Between the arms of a table-clearing robot one looks into an open bay. A panel that hangs from the roof is to cover the middle of that view. Datum: the robot's centre on the floor, x forward.

- Roof: 5 mm plate with its underside at z = 1,130 and holes for M4 screws at (149, ±55). Screws go in from above.
- The arms' inner covers swing past at y = ±80.
- A camera holder begins at y = 82, beside the panel's top.
- Room in depth: x = 135 to 190.
- It must leave the lower part of the bay free: nothing below z = 780.
- Only its own weight, and knocks from hands that clean the bay.
- It is seen by guests; 500 a year.

What shows is a smooth, rounded front, and what matters behind it is stiffness at low weight. A shallow moulded tray does both: ABS, 2.5 mm thick, 30 mm deep, open at the back.

At the top it is 154 mm wide, which leaves 3 mm to the passing arms and 5 mm to the camera holder. It hangs 335 mm down, to about z = 795, and narrows to 104 mm there. The front edges are rounded to 13 mm.

The walls have 2° of draft, so the top wall isn't square to the front. The panel is therefore hung leaning by the same 2°, and its top wall lies flat under the roof without a wedge.

The two screw holes go through that top wall, across the mould's draw. They are drilled 4.5 mm in a jig afterwards, which saves slides in the mould. Nuts go on inside, reached from the open back.

By itself the top wall is too weak for knocks. A push of 20 N at the foot bends it with 20 × 335 = 6,700 N mm. That is 42 MPa even if its whole width of 154 mm shares the load, and ABS breaks at about 40; a knock of 50 N gives 104 MPa. So an angle lies inside, of 4 mm aluminium 5052-H32, 124 mm wide and bent to an outer radius of 11 mm, with 92° between its legs to suit the draft. One leg, 26 mm long, lies between the top wall and the nuts, on the same two screws, which are M4x16 to reach through it; the other runs 80 mm down the front wall. Both are bonded in before the jig drills the holes, so that wall and angle are drilled as one. Angle and screws are pieces of their own, and are asked of the designer of the robot's frame in these sizes. The moulding suits them as it is: its inner corner has a radius of 10.5 mm, which the bend's 11 mm clears.

At 50 N the angle's bend sees 51 MPa. Round the screws the load gathers: if only 25 mm at each carries it, less the holes, that is 153 MPa, and the sheet yields at about 190. With 3 mm it would be 272 MPa. The angle adds 130 g to the moulding's 170 g.

The model, in FreeCAD, is the moulding alone:

```python
"""Apron, drawn lying on its open back: z = 0 is its rim, z points to the robot's front, y up and x to the robot's left.

In the robot its origin lies at (140, 0, 1130), and it leans by its draft.
"""

import math
import FreeCAD as App
import Part
from FreeCAD import Vector


def polar(r, angle):
    return r * math.cos(math.radians(angle)), r * math.sin(math.radians(angle))


def both(*points):
    """The points and their mirror images across x."""
    return [(x, s * y) for x, y in points for s in (1, -1)]


LEFT = Vector(0, 1, 0)
WALL = 2.5  # formed and moulded covers
CLEAR = {3: 3.4, 4: 4.5, 5: 5.5, 6: 6.6, 10: 10.5}
C_ROOF_Z = 1130
APRON_X = 140
APRON_HOLES = both((149, 55))
APRON, APRON_DEPTH, APRON_DRAFT = [(52, -335, 34), (77, -120, 500), (77, 0, 15)], 30, 2  # half its outline, down from the roof


def outline(points, inset=0, z=0):
    """A convex polygon, counterclockwise, with corners of the radius that a point gives as its third number.

    With inset: the parallel outline that far inside it.
    """
    count = len(points)
    # direction of each side's outward normal, from its point to the next
    normals = []
    for i, (x, y, r) in enumerate(points):
        x1, y1, r1 = points[(i + 1) % count]
        normals.append(math.degrees(math.atan2(y1 - y, x1 - x)) - 90)

    arcs = []
    for i, (x, y, r) in enumerate(points):
        before, after = normals[i - 1], normals[i]
        n1, n2 = Vector(*polar(1, before), 0), Vector(*polar(1, after), 0)
        centre = Vector(x, y, z) - (n1 + n2) * (r / (1 + n1.dot(n2)))
        arcs.append(Part.makeCircle(r - inset, centre, Vector(0, 0, 1), before, after))

    edges = []
    for i, arc in enumerate(arcs):
        following = arcs[(i + 1) % count]
        edges += [arc, Part.makeLine(arc.Vertexes[-1].Point, following.Vertexes[0].Point)]
    return Part.Wire(edges)


def trapezium(half):
    return half + [(-y, z, r) for y, z, r in half[::-1]]


def pan(points, depth, edge, inset, taper):
    """A drafted body that rises from the rim's outline, its top edge rounded. With inset: the room inside it."""
    height = depth - inset
    rim = outline(points, inset)
    top = outline(points, inset + height * math.tan(math.radians(taper)), height)
    body = Part.makeLoft([rim, top], True, True)
    top_edges = [e for e in body.Edges if e.CenterOfMass.z > height - 0.01]
    return body.makeFillet(edge - inset, top_edges)


def apron_moulding():
    body, room = [pan(trapezium(APRON), APRON_DEPTH, 13, inset, APRON_DRAFT) for inset in (0, WALL)]
    return body.cut(room)


def apron_seat():
    """The apron leans by its draft, so that its top wall lies flat under the roof."""
    ahead, up = polar(1, APRON_DRAFT)
    rotation = App.Rotation(LEFT, Vector(-up, 0, ahead), Vector(ahead, 0, up), "ZXY")
    return App.Placement(Vector(APRON_X, 0, C_ROOF_Z), rotation)


def apron_holes(z0, z1):
    """Drills from z0 to z1 above the roof's underside, brought from the robot's frame to the apron's."""
    to_apron = apron_seat().inverse().toMatrix()
    return [
        Part.makeCylinder(CLEAR[4] / 2, z1 - z0, Vector(x, y, C_ROOF_Z + z0)).transformed(to_apron)
        for x, y in APRON_HOLES
    ]


moulding = apron_moulding()

# drilled once the aluminium angle is bonded in, through both
result = moulding.cut(apron_holes(-8, 4))
Part.show(result)
```
